- Takes thrust from a piston's yoke, above a slotted barrel, to two blocks that push a table.
- Datum: bore axis and piston's middle; z upward.
- The yoke is 40 x 26.6 mm with 2.5 mm corner chamfers, from z = 20.8 to 25.5. It has M3 threads at x = ±16, y = ±10.7.
- A steel band 15.6 mm wide passes lengthwise through the yoke, up to z = 22.8.
- The barrel's top is at z = 19.5 and must not be touched. A 1.5 mm O-ring runs round this piece and sweeps the barrel.
- The blocks sit on top, with M5 screws at x = ±32.5, y = ±12.5. The table's stem passes at z = 32.
- Plastic wipers hang under both ends by Ø2.5 pegs at x = ±56, y = ±12.
- End covers limit it to x = ±62.
- 386 N, reversing each stroke. 3,000 a year.

Reversing thrust should not hang on four M3 screws. The yoke sits in a pocket 40.1 mm long, and the pocket's ends push on it with only 0.1 mm of play. The bearing area is about 24 mm², so 386 N gives 16 MPa, low for 6063-T6.

The lengthwise band way suits an extruded profile, sawn to 117 mm, milled from both sides and anodised. The way is 16.4 mm wide, 0.4 mm more than the band on each side. A step along both sides forms the O-ring's seat.

The underside is at z = 20, 0.5 mm above the barrel. The top at z = 31 leaves 1 mm below the stem, so payload can't pass that way. This height gives the M5 threads 8 mm, and 5.5 mm of metal over the yoke for countersunk M3 screws.

Both ends are cut up to z = 22.8 for the wipers, with peg holes 4 mm deep.

The part in build123d (millimetres):

```python
"""Carrier."""

from math import radians, tan
from build123d import *

PITCH = {3: 0.5, 4: 0.7, 5: 0.8, 6: 1.0}
CLEAR = {3: 3.4, 4: 4.5, 5: 5.5}
SUNK_SEAT_D = 6.8
LEAD_IN = 0.3
DRILL_POINT = 118
BARREL_W = 40
BARREL_H = 39.5
BARREL_TOP = BARREL_H - BARREL_W / 2
DIE_R = 0.4  # least corner of an extrusion
YOKE_L = 40
YOKE_W = 26.6
YOKE_Z1 = 25.5
BAND_WAY_W = 16.4
YOKE_SCREW_M = 3
YOKE_SCREW_X = 16
YOKE_SCREW_Y = 10.7
PEG_D = 2.5
CARRIER_L, CARRIER_W, CARRIER_Z0, CARRIER_TOP = 117, 33, 20, 31
CARRIER_POCKET = (YOKE_L + 0.1, YOKE_W + 0.3, 2.6)  # length, width, corner radius
LOOP_CORD = 1.5
LOOP_Y = 15.5
LOOP_TOP = BARREL_TOP + LOOP_CORD
WIPER_X0 = 53.5
WIPER_TOP = 22.8
WIPER_PEG_X = 56
WIPER_PEG_Y = 12
WIPER_PEG_DEEP = 4
BLOCK_M = 5
BLOCK_SPAN = 65
BLOCK_ROWS = 25
CARRIER_TAP_L, CARRIER_DRILL_L = 8, 9.3
TOP = (Align.CENTER, Align.CENTER, Align.MAX)
YOKE_SCREW_POINTS = [(x * YOKE_SCREW_X, y * YOKE_SCREW_Y) for x in (-1, 1) for y in (-1, 1)]
WIPER_PEG_POINTS = [(x * WIPER_PEG_X, y * WIPER_PEG_Y) for x in (-1, 1) for y in (-1, 1)]
BLOCK_POINTS = [(x * BLOCK_SPAN / 2, y * BLOCK_ROWS / 2) for x in (-1, 1) for y in (-1, 1)]


def hole(at, along, d, depth, thread=None, mouth=None, point=DRILL_POINT):
    """The room of a drilled hole; thread is (diameter, length), mouth the diameter of a 90 degree countersink."""
    first = thread[0] if thread else d
    outline = [(0, 0), ((mouth or first) / 2, 0)]
    if mouth:
        outline.append((first / 2, (mouth - first) / 2))
    if thread:
        outline += [(first / 2, thread[1]), (d / 2, thread[1])]
    outline += [(d / 2, depth), (0, depth + d / 2 / tan(radians(point / 2)))]
    with BuildPart() as room:
        with BuildSketch(Plane.XZ):
            Polygon(*outline, align=None)
        revolve(axis=Axis.Z)
    return Plane(at, z_dir=along).location * room.part


def tapped(at, along, m, length, depth, point=DRILL_POINT):
    return hole(at, along, m - PITCH[m], depth, (m, length), m + 2 * LEAD_IN, point)


def carrier_section():
    with BuildSketch() as section:
        with Locations((0, CARRIER_TOP)):
            Rectangle(CARRIER_W, CARRIER_TOP - LOOP_TOP, align=(Align.CENTER, Align.MAX))
            Rectangle(2 * LOOP_Y - LOOP_CORD, CARRIER_TOP - CARRIER_Z0, align=(Align.CENTER, Align.MAX))  # the wiper O-ring's rebate
        Rectangle(BAND_WAY_W, 2 * YOKE_Z1, mode=Mode.SUBTRACT)
        fillet(section.vertices(), DIE_R)
    return section.sketch


section = carrier_section()
pocket_l, pocket_w, pocket_r = CARRIER_POCKET
with BuildPart() as carrier:
    extrude(Plane.YZ * section, CARRIER_L / 2, dir=(1, 0, 0), both=True)
    with BuildSketch(Plane.XY.offset(CARRIER_Z0)):  # the yoke pushes on this pocket's ends
        RectangleRounded(*CARRIER_POCKET)
    extrude(amount=YOKE_Z1 - CARRIER_Z0, mode=Mode.SUBTRACT)
    with BuildSketch(Plane.XY.offset(CARRIER_Z0)):  # its lead-in
        RectangleRounded(pocket_l + 2 * LEAD_IN, pocket_w + 2 * LEAD_IN, pocket_r + LEAD_IN)
    extrude(amount=LEAD_IN, taper=45, mode=Mode.SUBTRACT)
    with Locations(((CARRIER_L + 2 * WIPER_X0) / 4, 0, WIPER_TOP), (-(CARRIER_L + 2 * WIPER_X0) / 4, 0, WIPER_TOP)):
        Box(CARRIER_L / 2 - WIPER_X0, CARRIER_W, WIPER_TOP, align=TOP, mode=Mode.SUBTRACT)
    with Locations(*[(x, y, CARRIER_TOP) for x, y in YOKE_SCREW_POINTS]):
        CounterSinkHole(CLEAR[YOKE_SCREW_M] / 2, SUNK_SEAT_D / 2, CARRIER_TOP - YOKE_Z1, 90)
    add([tapped((x, y, CARRIER_TOP), (0, 0, -1), BLOCK_M, CARRIER_TAP_L, CARRIER_DRILL_L, 180) for x, y in BLOCK_POINTS], mode=Mode.SUBTRACT)
    add([hole((x, y, WIPER_TOP), (0, 0, 1), PEG_D, WIPER_PEG_DEEP) for x, y in WIPER_PEG_POINTS], mode=Mode.SUBTRACT)

result = carrier.part
```
